A hand-folded drone arm twists through 177°, and a pair of identical face cams on a 3.95 mm pin must make it spring to whichever end is nearer, from at least 20° away. One cam is fixed and the other slides; both sit in hexagonal pockets about 9.1 mm across flats, and at the open end the cams stand 88.5° from the middle of their travel. An 8.4 mm spring presses on the sliding cam's back with 75 N, and that cam can retreat 1.4 mm. At the ends the pair must still hold the arm's own weight, about 0.05 N·m. The hinge is greased and worked by hand at every flight. With four in each drone, 80,000 are needed a year.

Two equal teeth, half a turn apart, would repeat after 180°, and the arm would stop only 1.5° short of the next valley at both ends, where a small error would take the spring load off it. So the two teeth run on separate tracks, one 2.2 to 3.15 mm from the axis and the other 3.4 to 4.35 mm. The pattern then repeats only after a whole turn.

The flanks rise 0.029 mm a degree. At each end that gives 75 N × 1.66 mm/rad = 0.125 N·m before friction. The cams still stand on their flanks there, with 8.5° to spare.

The limited retreat sets the lift at 1.06 mm, which the slope uses up in 36.5°. The rest is flat crest, so the middle 104° has no pull either way.

The body is a hexagon, 9 mm across flats and 2 mm thick, with a 4 mm bore. Milling helical flanks on 80,000 pieces would be slow. Metal injection moulding forms them directly, and 42CrMo4 can be hardened against wear.

The model, in CadQuery:

```python
"""Twist cam."""

import math
import cadquery as cq

STEEL_BORE = 4
CAM_AF, CAM_H = 9, 2
RAMP = 0.029  # mm of lift a degree: helical flanks of 23 degrees at the middle of the outer track, and of 32 at the middle of the inner one
TWIST_CAM = dict(teeth=[(0, 3.4, 4.35), (180, 2.2, 3.15)], crest=52, flank=45)  # two tracks, which repeat only after a whole turn


def polar(radius, angle):
    return radius * math.cos(math.radians(angle)), radius * math.sin(math.radians(angle))


def face_cam(teeth, crest, flank):
    """A hexagon with teeth on its face; each has a flat crest between two helical flanks."""
    def section(turn, inner, outer, angle):
        height = RAMP * min(flank, crest / 2 + flank - abs(angle))
        corners = ((inner, CAM_H / 2), (outer, CAM_H / 2), (outer, CAM_H + height), (inner, CAM_H + height))
        return cq.Wire.makePolygon([cq.Vector(*polar(r, turn + angle), z) for r, z in corners], close=True)

    cam = (
        cq.Workplane("XY")
        .polygon(6, 2 * CAM_AF / math.sqrt(3))
        .circle(STEEL_BORE / 2)
        .extrude(CAM_H)
    )
    ends = (-crest / 2 - flank - 3, -crest / 2, crest / 2, crest / 2 + flank + 3)
    for turn, inner, outer in teeth:
        for a, b in zip(ends, ends[1:]):
            piece = cq.Solid.makeLoft([section(turn, inner, outer, a + (b - a) * k / 6) for k in range(7)])
            cam = cam.union(cq.Workplane(obj=piece))
    return cam


result = face_cam(**TWIST_CAM)
```
